- Side member of a small screw-together solar toy car; one on each side, 40,000 a year.
- Datum: the middle of its inner face.
- Two uprights lie flat on that face, centred 40 mm either side of the datum. Each has a square tapered pilot, 6 mm at its root, 0.9 mm high, 15 degrees a side, and M2 screws 5 mm either side of its centre. They carry the axles, so they may not shift or turn.
- A 4 mm gear plate also lies on the face. It has a 4.5 mm locating hole at the datum and M2 screws 5 mm to one side and 30 mm to the other, mirrored on the opposite side of the car.
- On one side of the car the plate's screws are 10 mm long and end in 1.6 mm nuts.
- Load: 25 N downwards at mid-length, from a child leaning.
- Kit system: M2 holes at 5 mm pitch. Two-part moulds only.

The uprights and the gear plate have to be located here, so the uprights' screws only clamp. I mould the rail flat in ABS, 100 x 9.6 x 4 mm. At 4 mm, a 10 mm screw still passes rail, plate and nut: 9.6 mm in all.

Nineteen holes at 5 mm pitch run from end to end. The pattern is symmetrical, so one moulding serves both sides. The holes narrow from 2.3 to 2.2 mm, which lets the core pins draw.

Each upright gets a square seat with its pilot's own taper. It is 1.1 mm deep, so the 0.9 mm pilot wedges on its sides before it touches the floor. For the plate there is a round pilot, 4.45 mm at its root; the plate's screws keep it from turning.

Between the uprights 25 N gives 25 x 80 / 4 = 500 N mm, or about 8 MPa through a hole: little for ABS. The gate leaves a 2 mm stub on one end.

The model, in build123d:

```python
"""Rail. Its inner face lies toward -z, with the seats for the uprights and the pilot for the gear plate.

The origin is at mid-thickness, so the datum, the middle of the inner face, lies at z = -2.
"""

from math import radians, tan
from build123d import *

pitch = 5
screw_hole = 2.2  # passes M2 (ISO 273, fine)
pilot_high, pilot_taper = 0.9, 15  # tapered pilots locate the bearings on the rail, and the screws only clamp
pilot_side, pilot_corner = 6, 0.5  # an upright's pilot is square, so it cannot turn
seat_deep = 1.1  # its seat in the rail has the same taper, and no play
pilot_d = 4.45  # the rail's own pilot, for the gear plate, is round
draft = 1
edge_r = 0.4
hole_break = 0.1
rail_length, rail_height, rail_thick = 100, 9.6, 4
rail_holes = 19
rail_hole_wide = 2.3  # at the inner face: the core pins taper
rail_corner = 1.2
stub_length, stub_root, stub_tip = 2, 2.8, 1.4  # the gate's stub, left on one end
axle_x = 8 * pitch


def face_edges(part):
    """The edges of a flat piece's two large faces."""
    levels = part.edges().group_by(Axis.Z)
    return levels[0] + levels[-1]


def rail_hole():
    """It narrows toward the rail's outer face, where its edge is broken."""
    half, r = rail_thick / 2, screw_hole / 2
    with BuildPart() as hole:
        with BuildSketch(Plane.XZ):
            Polygon((0, -half - pilot_high), (rail_hole_wide / 2, -half - pilot_high), (r, half - hole_break), (r + hole_break, half), (0, half), align=None)
        revolve(axis=Axis.Z)
    return hole.part


half = rail_thick / 2
with BuildPart() as rail:
    with BuildSketch():
        RectangleRounded(rail_length, rail_height, rail_corner)
    extrude(amount=half, both=True, taper=draft)
    fillet(face_edges(rail), edge_r)
    with Locations((0, 0, -half)):
        Cone(pilot_d / 2 - pilot_high * tan(radians(pilot_taper)), pilot_d / 2, pilot_high, align=(Align.CENTER, Align.CENTER, Align.MAX))
    with BuildSketch(Plane.XY.offset(-half)):
        with GridLocations(2 * axle_x, 0, 2, 1):
            RectangleRounded(pilot_side, pilot_side, pilot_corner)
    extrude(amount=seat_deep, taper=pilot_taper, mode=Mode.SUBTRACT)
    with GridLocations(pitch, 0, rail_holes, 1):
        add(rail_hole(), mode=Mode.SUBTRACT)
    with Locations(Plane.YZ.offset(rail_length / 2 - edge_r)):
        Cone(stub_root / 2, stub_tip / 2, stub_length + edge_r, align=(Align.CENTER, Align.CENTER, Align.MIN))

result = rail.part
```
